The drives, contactors and controllers of a driverless truck go on one plate, wired on the bench, then lowered into the body and screwed on from the front. Positions are x from the centreline, z from the floor, in mm.

- Five M6 standoffs hold it 10 off the rear wall: (±390, 765), (±390, 1,122), (−52, 470).
- The body's sides are at x = ±438, and the console frame's inner rim starts at z = 1,155. The rim leaves 820 between its flanks, so the frame goes on after the plate. Lift plates fill x = 168 to 207 on both sides, up to z = 745.
- It carries 17 units and a circuit board, about 8 kg with two 60 wide cable ducts: one across at z = 980, one down from it at x = 58 to z = 455.
- A 36 mm knob and a 36 mm socket pass through to the rear at (290, 1,060) and (376, 1,060), a loudspeaker sounds through at (190, 1,060), and a cable bundle leaves at (58, 860).

Units take M4 screws from the front only, and so does a cable guide, at (±14, 900). Two cable clips take M5 screws, at (−332, 790) and (310, 790). The board stands on four press-in M3 standoffs, at x = 20 and 140, z = 1,035 and 1,125. 200 a year.

The lift plates decide the outline. Above them the body is free nearly from side to side, so the plate is 850 wide there, from 750 to 1,134, 5 clear of their tops. Between them a tongue from x = −70 to 88 runs down to 455. It carries the upright duct with units beside it, and the fifth fixing point.

Since nobody can hold a nut behind it, every unit screw goes into a tapped M4 hole. 3 mm of S235 gives about four threads and carries 8 kg on five points. The plate is flat: one laser cut makes the outline and all openings, and the threads are tapped in a jig.

The openings are 38 for the knob and the socket, 40 for the cable bundle, and nine holes of 7 for the loudspeaker. The fixing holes are 7.5 for M6, to take up the wall's scatter. The cable clips' two holes are tapped M5, and the board's standoffs are pressed into four holes of 4.2. All corners are rounded to 6, and the plate is zinc plated.

The part in build123d (millimetres):

```python
"""Electrical plate."""

from functools import cache
from math import cos, radians, sin
from build123d import *

GROMMET_D = 36
KNOB_D = 36
MOUNT_Y, MOUNT_T, MOUNT_HALF, MOUNT_ZS, MOUNT_TONGUE = 322, 3, 425, (750, 1134), (-70, 455)
MOUNT_HOLES = [(-390, 765), (390, 765), (-390, 1122), (390, 1122), (-52, 470)]
DUCT = 60
DUCT_Z = 980
DOWN_X = 58
DUCT_GAP = 20
LOOM_HOLE = (DOWN_X, 860)
PUMP_DROP = -350
BATTERY_DROP = 292
DROP_CLIP_Z = 790
LEAD_CLIP_D = 18
CLIP_REACH = 9
GUIDE_Z = 940
BOARD_X = 80
BOARD_Z = 1080
BOARD_HOLES = (120, 90)
UNITS = {  # side of its duct, place along that, width, height, depth, cooling fins, sockets
    "Pump contactor": ("under", -388, 50, 70, 60, 0, "out coil in"),
    "Branch fuses": ("under", -313, 50, 100, 35, 0, "steering switched converter live pump"),
    "Steering drive": ("under", -223, 80, 140, 40, 6, "motor feedback plus minus logic CAN torque"),
    "Traction drive": ("under", -98, 120, 150, 60, 9, "logic_out CAN_out torque_out feedback logic CAN torque motor minus plus"),
    "Converter": ("under", 154, 98, 160, 38, 7, "plus minus key computer safety drives board lidar"),
    "Main contactor": ("under", 254, 50, 70, 60, 0, "coil bridge_out bridge_in in fuses drive"),
    "Precharge unit": ("under", 321, 32, 80, 40, 0, "out in coil"),
    "Fuse holder": ("under", 379, 32, 100, 35, 0, "diode battery out"),
    "Navigation computer": ("over", -320, 180, 80, 55, 12, "supply CAN battery radio safety lidar screen pendant"),
    "Safety controller": ("over", -146, 112, 90, 60, 0, "supply computer left_scanner right_scanner bumper stop speed angle torque main precharge "
                                                        "requests valve pressure pump pilot charge left_keys right_keys brake"),
    "Radio": ("over", -32, 60, 60, 30, 0, "computer"),
    "Speaker": ("over", 190, 60, 60, 35, 0, "in"),
    "Isolator": ("over", 290, 60, 60, 55, 0, "contactor fuses in"),
    "Charging socket": ("over", 376, 50, 60, 50, 0, "plus minus pilot"),
    "Charge contactor": ("beside", 708, 50, 70, 60, 0, "out coil bar"),
    "Charge diode": ("beside", 632, 50, 70, 40, 3, "out socket contactor"),
    "Negative bar": ("beside", 525, 112, 40, 35, 0, "battery traction pump bar socket steering converter"),
}
UP, DOWN, RIGHT, LEFT, REAR, FRONT = (0, 0, 1), (0, 0, -1), (1, 0, 0), (-1, 0, 0), (0, 1, 0), (0, -1, 0)
SIDES = (-1, 1)
LOW = (Align.CENTER, Align.CENTER, Align.MIN)


def polar(r, angle, about=(0, 0)):
    return about[0] + r * cos(radians(angle)), about[1] + r * sin(radians(angle))


def ring(pcd, count, start=0, about=(0, 0)):
    return [polar(pcd / 2, start + 360 * k / count, about) for k in range(count)]


def grid(pitches, about=(0, 0)):
    return [(about[0] + i * pitches[0] / 2, about[1] + j * pitches[1] / 2) for i in SIDES for j in SIDES]


def spot(point, way=UP, across=None):
    """A place whose z axis points along way."""
    return Location(Plane(point, x_dir=across, z_dir=way))


def drill(points, way, d, depth, point=False):
    """Holes that enter at the points and go along way; point leaves the drill's cone."""
    with Locations([spot(p, way) for p in points]):
        Cylinder(d / 2, depth, align=LOW, mode=Mode.SUBTRACT)
        if point:
            with Locations((0, 0, depth)):
                Cone(d / 2, 0, 0.3 * d, align=LOW, mode=Mode.SUBTRACT)


def outline(*corners):
    """A sketch through corners (u, v), or (u, v, radius)."""
    with BuildSketch() as sketch:
        Polygon(*[c[:2] for c in corners], align=None)
        for u, v, r in [c for c in corners if len(c) > 2 and c[2]]:
            fillet(sketch.vertices().sort_by_distance((u, v, 0))[0], r)
    return sketch.sketch


def along_y(sketch, y0, y1, mode=Mode.ADD):
    """Extrudes a sketch in (x, z)."""
    extrude(Plane.XZ.offset(-y0) * sketch, y1 - y0, dir=REAR, mode=mode)


GUIDE_SCREWS = [(s * 14, GUIDE_Z - 40) for s in SIDES]
CROSS_DUCT_SCREWS, DOWN_DUCT_SCREWS = (-380, -130, 130, 380), (490, 700, 915)
DROP_CLIPS = [spot((x, MOUNT_Y, DROP_CLIP_Z), FRONT, RIGHT) for x in (PUMP_DROP, BATTERY_DROP)]
LEAD_CLIP_HOLE = LEAD_CLIP_D / 2 + CLIP_REACH


def where(at, point=(0, 0, 0)):
    return tuple((at * Pos(point)).position)


def on_plate(name):
    """A unit stands with its sockets toward its duct."""
    side, along, _, h = UNITS[name][:4]
    away = DUCT / 2 + DUCT_GAP + h / 2
    x, z, across = {"under": (along, DUCT_Z - away, RIGHT), "over": (along, DUCT_Z + away, LEFT), "beside": (DOWN_X - away, along, DOWN)}[side]
    return spot((x, MOUNT_Y, z), FRONT, across)


def unit_screws(name):
    w, h = UNITS[name][2:4]
    return grid((w + 12, h - 20)) if w * h > 10000 else [(s * (w / 2 + 6), 0) for s in SIDES]


UNIT_SCREWS = [where(on_plate(name), (u, v, 0))[::2] for name in UNITS for u, v in unit_screws(name)] + GUIDE_SCREWS
DUCT_SCREWS = [*[(x, DUCT_Z) for x in CROSS_DUCT_SCREWS], *[(DOWN_X, z) for z in DOWN_DUCT_SCREWS]]
KNOB_HOLES = [where(on_plate(name))[::2] for name in ("Isolator", "Charging socket")]
SPEAKER_AT = where(on_plate("Speaker"))[::2]
SPEAKER_HOLES = ring(32, 8, 0, SPEAKER_AT) + [SPEAKER_AT]


@cache
def make_electrical_plate():
    (low, high), (left, foot), right = MOUNT_ZS, MOUNT_TONGUE, DOWN_X + DUCT / 2
    with BuildPart() as part:
        corners = [(-MOUNT_HALF, low), (left, low), (left, foot), (right, foot), (right, low), (MOUNT_HALF, low), (MOUNT_HALF, high), (-MOUNT_HALF, high)]
        along_y(outline(*[(*corner, 6) for corner in corners]), 0, MOUNT_T)
        for d, places in ((4, UNIT_SCREWS + DUCT_SCREWS), (5, [where(at, (LEAD_CLIP_HOLE, 0, 0))[::2] for at in DROP_CLIPS]), (4.2, grid(BOARD_HOLES, (BOARD_X, BOARD_Z))),
                          (7.5, MOUNT_HOLES), (GROMMET_D + 4, [LOOM_HOLE]), (KNOB_D + 2, KNOB_HOLES), (7, SPEAKER_HOLES)):
            drill([(x, 0, z) for x, z in places], REAR, d, MOUNT_T)
    return part.part


result = make_electrical_plate()
```
